- An unpowered flanged wheel that keeps a rubber-tyred shunter on 1,435 mm track.
- Datum: the flange's back face, 680 mm from the track's middle, so the rail's inner face is at 37.5 mm.
- It turns on two sealed ball bearings, 80 mm outside and 18 wide, at 2 to 20 and 58 to 76 mm. Their inner rings are clamped over a 38 mm spacer.
- A cap closes the outer end at 90 mm: spigot 79.9 mm, 6 deep, four M6 screws on a 100 mm circle.
- Load: 2.7 kN down; sideways usually 2.2 kN, at worst 5.7. At that worst the flange is lifting the whole axle, and the wheel carries 5.4 kN down.
- The axis runs about 66 mm above the rail. Raised, it is 163 mm above a floor that must be cleared by 50.
- Rain and grit; 120 a year.

Steel on steel in grit calls for a hard surface over a tough core. C45 gives that: the wheel is turned, induction-hardened on tread and flange, ground in the bearing seats and zinc-plated.

The tread tapers from 136 to 130 mm in diameter over 54 mm. The flange is 200 mm across, so it reaches over 30 mm below the rail's top and still clears the raised limit by 13 mm. Between them is a 152 mm step, which meets the rail first. Its edge stands 4.5 mm clear of the line of the rail's inner face.

Inside, a 72 mm shoulder separates the seats. It is 37.7 mm long against the spacer's 38, so one bearing locates the wheel and the other stands 0.3 mm free. With equal lengths, small errors would press the two bearings against each other. The outer seat runs on to the end face and centres the cap as well.

The model, in CadQuery:

```python
"""Guide wheel."""

import math

import cadquery as cq

PITCH = {3: 0.5, 4: 0.7, 5: 0.8, 6: 1, 8: 1.25, 10: 1.5, 12: 1.75, 16: 2, 20: 2.5}  # ISO metric coarse
FLANGE_D = 200
GUIDE_WHEEL_W = 90
GUIDE_BEARING, GUIDE_BEARING_AT = (40, 80, 18), (2, 58)  # two 6208, set far apart against the push on the flange
GUIDE_GAP = GUIDE_BEARING_AT[1] - GUIDE_BEARING_AT[0] - GUIDE_BEARING[2]
GUIDE_CAP_SCREWS = 100
SEAT = 0.02


def tapped(points, size, depth):
    """A blind thread at each location, with its core hole three pitches deeper."""
    core = round(size - PITCH[size] + 0.01, 1)
    return points.cboreHole(core, size, depth, depth + 3 * PITCH[size])


edge = 1.0  # chamfer of the square edges
flange = FLANGE_D / 2
seat, outer, free = (GUIDE_BEARING[1] - SEAT) / 2, GUIDE_BEARING_AT[1], 0.3  # the outer bearing stands free of the shoulder
shoulder = 72 / 2
low, high = outer - GUIDE_GAP, outer - free
slope = math.atan2(68 - 65, GUIDE_WHEEL_W - 36)

profile = [
    # tread and flange, upwards
    (seat + edge, 0),
    (flange - 5, 0),
    (flange, 5),
    (flange, 14),
    (flange - 6, 20),
    (76, 25),
    (75, 33),
    (68, 36),
    (65 + edge * math.sin(slope), GUIDE_WHEEL_W - edge * math.cos(slope)),
    (65 - edge, GUIDE_WHEEL_W),
    # bearing seats and the shoulder between them, downwards
    (seat + edge, GUIDE_WHEEL_W),
    (seat, GUIDE_WHEEL_W - edge),
    (seat, high),
    (shoulder + edge, high),
    (shoulder, high - edge),
    (shoulder, low + edge),
    (shoulder + edge, low),
    (seat, low),
    (seat, edge),
]
wheel = cq.Workplane("XZ").polyline(profile).close().revolve(360, (0, 0, 0), (0, 1, 0))

screws = wheel.copyWorkplane(cq.Workplane("XY", origin=(0, 0, GUIDE_WHEEL_W))).polarArray(GUIDE_CAP_SCREWS / 2, 0, 360, 4)
wheel = tapped(screws, 6, 12)

result = wheel
```
